Each of our survey boat's two motor pods hangs under its hull on a strut. Please design that strut; we need eight a year.

Datum is the pod's aft face, measuring forward. The pod's top flat is 62 mm above the propeller axis, 39 mm wide, and usable from 20 to 200 mm. It can take M8 studs at 152 and 182 mm only; further aft the motor leaves too thin a wall. The hull side wants M8 studs at 80, 152 and 182 mm, through a 12 mm pad and a 2 mm gasket. A 25 mm tube with the motor's leads rises at 119 mm.

The propeller sweeps a radius of 142 mm, and I want at least 20 mm between its tips and the hull. Thrust is 365 N on the axis, ahead or astern. It lives in salt water, in the flow to the propeller.

Tip clearance sets the height: 142 + 20 − 62 − 14 = 86 mm at least, so I make it 90 mm. Water flows past it into the propeller, so the section is streamlined: about 175 mm long and 38 mm thick, fullest 146 mm from the datum. That just fits the 39 mm flat and leaves 5 mm of wall beside the 25.6 mm way for the tube.

Two 8.5 mm holes run right through at 152 and 182 mm, so long studs clamp pod, strut and hull together. The pod can't take a thread at 80 mm, so there the strut has its own blind M8 thread, 19 mm deep, from the top.

Thrust makes 365 × (62 + 90) = 55 N m at the top face, little for a solid block. It is milled from 6061-T6, half the height from each side, and anodised against the salt water. Its top and bottom faces are bedded in polyurethane sealant, or water would rise through its holes into the hull.

CAD program (FreeCAD, mm):

```python
"""Pod strut."""

import math

import FreeCAD as App
import Part
from FreeCAD import Vector

STUD_THREAD = (19, 4)
POD_STRUT, STRUT_NOSE, STRUT_TAIL, STRUT_FULL = (90, 38), 208, 18, 146  # height, thickness; its ends before rounding; its thickest place
POD_TUBE_Z = 119
TUBE_WAY = 25.6
LONG_STUD_ZS = (152, 182)
SHORT_STUD_Z = 80
TAP_DRILL = {5: 4.2, 6: 5, 8: 6.8, 20: 18.5}


def drill(piece, places, diameter):
    """Through holes along z in the piece."""
    holes = [Part.makeCylinder(diameter / 2, POD_STRUT[0] + 2, Vector(x, y, -1)) for x, y in places]
    return piece.cut(holes)


def bore(piece, start, way, diameter, depth, point=0):
    """A hole from start along way in the piece; point is how much deeper the tap drill goes."""
    piece = piece.cut(Part.makeCylinder(diameter / 2, depth, start, way))
    if point:
        piece = piece.cut(Part.makeCylinder(TAP_DRILL[diameter] / 2, depth + point, start, way))
    return piece


def strut_section():
    """Streamlined; x runs forward from the pod's aft face (the Z in the constants' names), z up from its top flat."""
    half = POD_STRUT[1] / 2
    edges = []
    for end, rounding in ((STRUT_NOSE, 9), (STRUT_TAIL, 2.5)):
        length = end - STRUT_FULL
        forward = math.copysign(1, length)
        radius = (length**2 + half**2) / (2 * half)  # of the flanks, which run along x at the thickest place
        x = STRUT_FULL + forward * math.sqrt((radius - rounding) ** 2 - (radius - half) ** 2)
        flanks, touches = [], []
        for side in (-forward, forward):
            centre = Vector(STRUT_FULL, side * (half - radius), 0)
            out = (Vector(x, 0, 0) - centre).normalize()
            touch = centre + out * radius
            middle = centre + (out + Vector(0, side, 0)).normalize() * radius
            flanks.append(Part.Arc(Vector(STRUT_FULL, side * half, 0), middle, touch).toShape())
            touches.append(touch)
        tip = Vector(x + forward * rounding, 0, 0)
        edges += [flanks[0], Part.Arc(touches[0], tip, touches[1]).toShape(), flanks[1]]
    return Part.Face(Part.Wire(edges))


section = strut_section()
strut = section.extrude(Vector(0, 0, POD_STRUT[0]))
strut = drill(strut, [(POD_TUBE_Z, 0)], TUBE_WAY)
strut = drill(strut, [(z, 0) for z in LONG_STUD_ZS], 8.5)
strut = bore(strut, Vector(SHORT_STUD_Z, 0, POD_STRUT[0]), Vector(0, 0, -1), 8, *STUD_THREAD)  # M8

result = strut
Part.show(result)
```
